The right wall of a server sled's upper tier is a 1.0 mm galvanised steel sheet with a free top edge, which hands grip when the sled is carried. It needs a reinforcement.

Datum: the sled's lower left front corner, x right, y rear, z up, in mm.

1. The wall's inner face is at x=166.2. Its top edge is at z=76.5, falling from there at y=287 to z=71 at y=292.
2. Flush rivets of 2.5 come through the wall at z=69.5, y=48, 115, 182, 249 and 286.
3. A panel's flange lies on the same face up to y=37.5.
4. A circuit board's edge stands at x=163.
5. The edge must become at least a third stiffer against bending sideways.
6. It sits in a closed cabinet, in air at -5 to 55 °C. 12,000 are needed a year.

A flat strip riveted inside the wall does this without taking room from the board. A third more stiffness needs at least 0.69 of the wall's thickness, since 0.69³ = 0.33, so the sheet is 0.8. It is galvanised steel like the wall, so the two do not corrode each other.

Even if the sheets slide on each other between rivets, the strip adds (0.8 / 1.0)³ = 0.51 of the stiffness of the band of wall that it covers, half as much again. Where the rivets hold them as one, the gain is larger.

The strip is 12 high, from z = 64.5 up to the wall's edge, and runs from y = 41 to 291. That leaves 3.5 to the panel's flange. Its rear corner follows the slope of the wall. The five holes are 2.6, a close fit for the rivets. It is blanked flat in a small progressive die, with no bends.

The part in FreeCAD (millimetres):

```python
"""Stiffener. Doubles the free edge of the upper right wall."""

import FreeCAD as App
import Part
from FreeCAD import Vector

WIDTH = 167.2
THICK, THIN = 1.0, 0.8  # the wall; this strip
UPPER_WALL = 76.5
RIVET_HOLE = 2.6
STIFFENER_RIVETS = [(y, 69.5) for y in (48, 115, 182, 249, 286)]

x = WIDTH - THICK - THIN
outline = [(41, 64.5), (291, 64.5), (291, 72.1), (287, UPPER_WALL), (41, UPPER_WALL)]
profile = Part.makePolygon([Vector(x, y, z) for y, z in outline + outline[:1]])
strip = Part.Face(profile).extrude(Vector(THIN, 0, 0))

corners = [e for e in strip.Edges if e.BoundBox.XLength > THIN / 2]
strip = strip.makeFillet(1, corners)

holes = [
    Part.makeCylinder(RIVET_HOLE / 2, THIN, Vector(x, y, z), Vector(1, 0, 0))
    for y, z in STIFFENER_RIVETS
]
strip = strip.cut(holes)

result = strip
Part.show(result)
```
